Ten a year: the core of a robot's gearbox, holding its drives and gear centres.

Datum: floor under front axle; x right. Positions y/z, mm.
- Seen from the front, x runs right, y to the rear, z up.
- Side plates at |x| 36.1: 3 mm dowels −28/21, 18/21; screws −34.5/26.5, 18/43, 37/20.5.
- Flanged bushes: 4.5 mm, seat |x| 23.45, at 0/26, 56/26; 8 mm, seat |x| 20.5, at −20.8/38, 35.2/38.
- Gearmotors, 12 × 10 × 32 plus a 10 shaft, face |x| 18.5, z 38.5: right y −7.2, 48.8; left 7.2, 63.2. Pilot 4, screws 9 apart.
- Servo ears against |x| 18.5, holes 49.5 × 10: right centre −10.7/58.5, left 45.3/58.5. Stall 3.1 N m.
- Battery tray, 41 wide, y −26.5 to 50.5, below z 28.5; screws x ±15.5, y 20.
- Hull screws: z 13.5, x ±15, y −30.5, 55.
- Main board z 74, screws x/y: 22.5/−35.5, −19.5/−25, 22.5/14, −22.5/20.5, 19.5/49.
- Charger z 59.8, screws 15.5/40, 31.5/40.

Everything inboard that sets a gear centre belongs in one piece. I print it in PA12, which allows walls, posts and legs in one part at ten a year, then ream the bush and dowel seats, the motor pilots and the servos' ear seats in a jig, since a print doesn't hold their fits of a few hundredths.

A 2 mm plate over the battery tray joins two 2 mm walls at |x| 18.5 to 20.5. Two webs and a rear tie keep the walls apart. Bulkheads and 6.6 mm pillars reach out to the side plates.

The motors lie across the frame. With its shaft each is 42 mm long, more than the 37 mm between the walls, so the opposite wall has a window through which it enters.

A stalled servo loads its ears with 3.1 N m / 49.5 mm = 63 N at each end. Towers 9.5 mm deep take this, and each ear hole has a 4.4 mm seat for a locating sleeve.

Aprons beside the tray, 2.65 mm thick, carry the small axle bushes. Four legs reach the hull, finned posts and the towers lift the main board, and a shelf holds the charger.

CAD program (CadQuery, mm):

```python
"""Drive frame."""

import math
import cadquery as cq

WHEEL_R = 26
AXLE_Z = WHEEL_R
WHEELBASE = 56
REAR_OUT = 4  # the rear arms and their tip wheels stand this much further out
GAP = 0.3  # between printed pieces
WHEEL_MODULE = 0.8
WHEEL_TEETH = 18
ARM_MODULE, SLEEVE_TEETH, PINION_TEETH, SERVO_TEETH, ARM_FACE = 1, 24, 17 + 7, 17, 5
WHEEL_MESH = WHEEL_MODULE * WHEEL_TEETH
ARM_MESH = ARM_MODULE * (SLEEVE_TEETH + PINION_TEETH) / 2
DRIVE_GEAR_X, SLEEVE_GEAR_X = 24.5, 30  # inner faces
MOTOR_LEAN, CROSS_LEAN = 30, 60  # from upright, about the body axle
MOTOR_DY = WHEEL_MESH * math.sin(math.radians(MOTOR_LEAN))
MOTOR_Z = AXLE_Z + WHEEL_MESH * math.cos(math.radians(MOTOR_LEAN))
CROSS_DY = -ARM_MESH * math.sin(math.radians(CROSS_LEAN))
CROSS_Z = AXLE_Z + ARM_MESH * math.cos(math.radians(CROSS_LEAN))
SERVO_Z = CROSS_Z + ARM_MODULE * (PINION_TEETH + SERVO_TEETH) / 2
LEAD_IN = 0.4
CROSS_BUSH = (6, 8, 6, 12, 1)
INNER_BUSH = (3, 4.5, 3, 7.5, 0.75)
PIVOT_FLANGE_T = 1
END_PLAY = 0.1
PIVOT_BUSH_X = SLEEVE_GEAR_X + ARM_FACE + END_PLAY
EAR_HOLE = 4.4
EAR_SEAT = 2.2
LEG_FOOT_Z = 13.5
SIDE_X = PIVOT_BUSH_X + PIVOT_FLANGE_T  # inner face
BULKHEAD_Y, BULKHEAD_T, PILLAR_D = (-36.5, 18), 2.4, 6.6
SIDE_SCREWS = [(-34.5, 26.5), (BULKHEAD_Y[1], 43), (37, 20.5)]  # y and z
DOWELS = [(-28, 21), (BULKHEAD_Y[1], 21)]
DOWEL_D = 3
DOWEL_SEAT = 6
DOWEL_TIGHT = 0.03
DOWEL_SEAT_D = DOWEL_D - DOWEL_TIGHT  # the dowels are pressed into the frame, and slide in the side plates
MOTOR_W = 12
MOTOR_H = 10
MOTOR_BOSS = 4
MOTOR_SCREWS = 9
MOTOR_PILOT = MOTOR_BOSS + 0.03
SERVO_L = 40.4
SERVO_W = 20
SERVO_AXIS = 10.1
SERVO_HOLES = (49.5, 10)
SERVO_MID = SERVO_L / 2 - SERVO_AXIS
HOLDER_L = 77
HOLDER_W = 41
HOLDER_Y = 12
HOLDER_HOLES = [(8, -15.5), (8, 15.5)]
FRAME_X, FRAME_T, FRAME_Z, FRAME_FRONT, FRAME_BACK = 18.5, 2, 28.5, -34, 72
LEG_X, LEG_Y, LEG_D = 15, (-30.5, 55), 7
FRONT_LEGS, REAR_LEGS = ([(x, y) for x in (-LEG_X, LEG_X)] for y in LEG_Y)
FRAME_LEGS = FRONT_LEGS + REAR_LEGS
PLATE_BACK, MOTOR_SINK = 60, 0.5
PLATE_WINDOW_HALF, PLATE_WINDOWS = 14, [(-23, -7), (-3, 14), (28, 50)]
WEB_T = 1.6
WEB_Y = (FRAME_FRONT, BULKHEAD_Y[1] - WEB_T / 2)
APRON_X = DRIVE_GEAR_X - GAP - INNER_BUSH[4]  # outer face
APRON_HALF = 5  # above, below and behind the axles
TIE_Y, TIE_Z = (65.8, 69.8), 44.3
SERVO_SEAT_Z = SERVO_Z - SERVO_W / 2 - GAP
TOWER_W, TOWER_T, TOWER_TOP = 8, 9.5, 68.5
PAIRS = {"front": (0, 0, 1), "rear": (WHEELBASE, REAR_OUT, -1)}  # axle y, offset outward, side of the servo
BOARD_T = 1.6
MAIN_Z = 74
MAIN_HOLES = [(22.5, -35.5), (-19.5, -25), (22.5, 14), (-22.5, 20.5), (19.5, 49)]
POST_D, POST_FIN, SHELF_T, SHELF_FOOT_Z = 6, 8, 3.5, 44.5
CHARGER_AT = (23.5, 31)
CHARGER_HOLES = [(-8, 9), (8, 9)]
USB_Z = 63
M1_6 = (1.6, 3.2, 1.3)
PILOT_2_2 = 1.7
PILOT_2_9 = 2.3
BOSS_2_2 = 5
FRAME_SCREW_L = 13
SUNK_SCREW_L = 10
SIDES = {"left": -1, "right": 1}


def level(z):
    return cq.Workplane("XY", origin=(0, 0, z))


def flank(x, side=1):
    """A plane across the robot's width whose sketch coordinates are y and z."""
    return cq.Workplane("YZ", origin=(side * x, 0, 0))


def front(y):
    """A plane facing the viewer whose sketch coordinates are x and z."""
    return cq.Workplane("XZ", origin=(0, y, 0))


def across(side, x, y, z):
    """A piece's z points out to that side."""
    return cq.Location(cq.Plane(origin=(side * x, y, z), xDir=(0, 1, 0), normal=(side, 0, 0)))


def lead_in(mouth, d):
    """The chamfer of a bore that runs from mouth along its z."""
    return cq.Solid.makeCone(d / 2 + LEAD_IN, d / 2 - LEAD_IN, 2 * LEAD_IN).moved(mouth)


def drilled(mouth, d, depth):
    """A blind bore that runs from mouth along its z and ends in the drill's point."""
    points = [(0, 0), (d / 2, 0), (d / 2, depth), (0, depth + 0.3 * d)]
    bore = cq.Workplane("XZ").polyline(points).close().revolve(360, (0, 0), (0, 1))
    return bore.val().moved(mouth)


def link(plane, a, b, width):
    """A bar with round ends from a to b."""
    du, dv = b[0] - a[0], b[1] - a[1]
    middle = plane.center((a[0] + b[0]) / 2, (a[1] + b[1]) / 2)
    return middle.slot2D(math.hypot(du, dv) + width, width, math.degrees(math.atan2(dv, du)))


def discs(plane, centres, d):
    return plane.pushPoints(centres).circle(d / 2)


def patch(plane, u0, u1, v0, v1):
    return plane.center((u0 + u1) / 2, (v0 + v1) / 2).rect(abs(u1 - u0), abs(v1 - v0))


BAY = (-HOLDER_W / 2 - GAP, HOLDER_W / 2 + GAP, HOLDER_Y - HOLDER_L / 2 - GAP, HOLDER_Y + HOLDER_L / 2 + GAP)
PIVOTS = [(y, AXLE_Z) for y, _, _ in PAIRS.values()]


def servo_holes(y):
    """y and z of the ear screws of the servo that drives the arms at y."""
    return [(y + CROSS_DY + SERVO_MID + u * SERVO_HOLES[0] / 2, SERVO_Z + v * SERVO_HOLES[1] / 2) for u in (-1, 1) for v in (-1, 1)]


CHARGER_Z = USB_Z - 2 * BOARD_T
CHARGER_SCREWS = [(CHARGER_AT[0] + x, CHARGER_AT[1] + y) for x, y in CHARGER_HOLES]
HOLDER_SCREWS = [(y, HOLDER_Y + x) for x, y in HOLDER_HOLES]

outer = FRAME_X + FRAME_T
frame = patch(level(FRAME_Z), -outer, outer, FRAME_FRONT, PLATE_BACK).extrude(FRAME_T)
frame = frame.union(discs(level(FRAME_Z), FRAME_LEGS, LEG_D).extrude(LEG_FOOT_Z - FRAME_Z))
frame = frame.union(discs(level(FRAME_Z), HOLDER_SCREWS, LEG_D).extrude(SUNK_SCREW_L))
for y in WEB_Y:  # two webs, the rear one in line with the rear bulkheads, and a tie, join the walls
    frame = frame.union(patch(front(y), -FRAME_X, FRAME_X, FRAME_Z, SERVO_SEAT_Z).extrude(-WEB_T))
frame = frame.union(patch(flank(0), *TIE_Y, TIE_Z, SERVO_SEAT_Z).extrude(FRAME_X, both=True))

for side in SIDES.values():
    wall, apron = flank(FRAME_X, side), flank(BAY[1], side)
    nose, top = BULKHEAD_Y[0] - BULKHEAD_T / 2, AXLE_Z + APRON_HALF
    frame = frame.union(patch(wall, nose, FRAME_BACK, FRAME_Z, SERVO_SEAT_Z).extrude(side * FRAME_T))
    frame = frame.union(patch(wall, nose, WHEELBASE + APRON_HALF, FRAME_Z, top).extrude(side * (APRON_X - FRAME_X)))
    # an apron beside the cells carries the axles' inner ends
    frame = frame.union(
        patch(apron, SIDE_SCREWS[0][0], WHEELBASE + APRON_HALF, AXLE_Z - APRON_HALF, top).extrude(side * (APRON_X - BAY[1]))
    )
    for y, low, high in zip(BULKHEAD_Y, (SIDE_SCREWS[0][1], DOWELS[1][1]), (top, SIDE_SCREWS[1][1])):  # bulkheads and pillars reach out to the side plate
        corners = [(outer, FRAME_Z), (BAY[1], FRAME_Z), (BAY[1], low), (SIDE_X, low), (SIDE_X, high), (FRAME_X + TOWER_T, SERVO_SEAT_Z), (outer, SERVO_SEAT_Z)]
        frame = frame.union(front(y).polyline([(side * u, v) for u, v in corners]).close().extrude(BULKHEAD_T / 2, both=True))
    frame = frame.union(link(apron, SIDE_SCREWS[0], DOWELS[0], PILLAR_D).extrude(side * (SIDE_X - BAY[1])))
    frame = frame.union(discs(flank(outer, side), [SIDE_SCREWS[1]], PILLAR_D).extrude(side * (SIDE_X - outer)))
    frame = frame.union(discs(apron, [SIDE_SCREWS[2], DOWELS[1]], PILLAR_D).extrude(side * (SIDE_X - BAY[1])))
    frame = frame.cut(discs(flank(SIDE_X, side), SIDE_SCREWS, PILOT_2_9).extrude(-side * SUNK_SCREW_L))
    for spot in DOWELS:
        mouth = across(-side, -SIDE_X, *spot)
        frame = frame.cut(drilled(mouth, DOWEL_SEAT_D, DOWEL_SEAT)).cut(lead_in(mouth, DOWEL_SEAT_D))
    frame = frame.cut(discs(apron, PIVOTS, INNER_BUSH[1]).extrude(side * APRON_X))
    for spot in PIVOTS:
        frame = frame.cut(lead_in(across(-side, -APRON_X, *spot), INNER_BUSH[1]))
    for y, _, servo_side in PAIRS.values():
        seat = (y + CROSS_DY, CROSS_Z)
        frame = frame.union(discs(flank(outer, side), [seat], CROSS_BUSH[3]).extrude(side * (CROSS_BUSH[4] - CROSS_BUSH[2])))
        frame = frame.cut(discs(flank(0), [seat], CROSS_BUSH[1]).extrude(side * outer))
        frame = frame.cut(lead_in(across(-side, -outer, *seat), CROSS_BUSH[1]))
        near, far = y - side * MOTOR_DY, y + side * MOTOR_DY  # this wall's motor, and the way in for the other one
        frame = frame.cut(discs(wall, [(near, MOTOR_Z)], MOTOR_PILOT).extrude(side * FRAME_T))
        screws = [(near + u * MOTOR_SCREWS / 2, MOTOR_Z) for u in (-1, 1)]
        frame = frame.cut(discs(wall, screws, M1_6[0] + 0.2).extrude(side * FRAME_T))
        frame = frame.cut(discs(flank(outer, side), screws, M1_6[1] + 0.4).extrude(-side * MOTOR_SINK))
        w, h = MOTOR_W / 2 + GAP, MOTOR_H / 2 + GAP
        frame = frame.cut(patch(wall, far - w, far + w, MOTOR_Z - h, MOTOR_Z + h).extrude(side * FRAME_T))
        if side == servo_side:  # two towers take the servo's ears
            for u in (-1, 1):
                edge = y + CROSS_DY + SERVO_MID + u * (SERVO_L / 2 + GAP)
                frame = frame.union(patch(wall, edge, edge + u * TOWER_W, SERVO_SEAT_Z, TOWER_TOP).extrude(side * TOWER_T))
            frame = frame.cut(discs(wall, servo_holes(y), PILOT_2_9).extrude(side * TOWER_T))
            for spot in servo_holes(y):
                frame = frame.cut(drilled(across(side, FRAME_X, *spot), EAR_HOLE, EAR_SEAT))

x, y = CHARGER_AT  # shelf of the charger
frame = frame.union(patch(flank(FRAME_X), y - 6, y + 12, SHELF_FOOT_Z, CHARGER_Z).extrude(SHELF_T))
frame = frame.union(patch(level(CHARGER_Z), x - 11, x + 11, y - 6, y + 12).extrude(-2).edges("|Z").fillet(2))
frame = frame.union(discs(level(CHARGER_Z), CHARGER_SCREWS, BOSS_2_2).extrude(-5.5))
frame = frame.cut(discs(level(CHARGER_Z), CHARGER_SCREWS, PILOT_2_2).extrude(-5.5))
for x, y in MAIN_HOLES:  # posts of the main board, on a tower or with fins on a wall
    foot = TOWER_TOP if abs(x) > outer else SERVO_SEAT_Z - 1
    frame = frame.union(discs(level(foot), [(x, y)], POST_D).extrude(MAIN_Z - foot))
    if abs(x) < outer:
        fin = [(y - POST_FIN, foot), (y + POST_FIN, foot), (y, MAIN_Z - 1)]
        frame = frame.union(flank(x).polyline(fin).close().extrude(FRAME_T / 2, both=True))
frame = frame.cut(discs(level(MAIN_Z), MAIN_HOLES, PILOT_2_2).extrude(-6))
frame = frame.cut(discs(level(LEG_FOOT_Z), FRAME_LEGS, PILOT_2_9).extrude(FRAME_SCREW_L))
frame = frame.cut(discs(level(FRAME_Z), HOLDER_SCREWS, PILOT_2_9).extrude(SUNK_SCREW_L))
for y0, y1 in PLATE_WINDOWS:
    frame = frame.cut(patch(level(FRAME_Z), -PLATE_WINDOW_HALF, PLATE_WINDOW_HALF, y0, y1).extrude(FRAME_T).edges("|Z").fillet(3))

result = frame
```
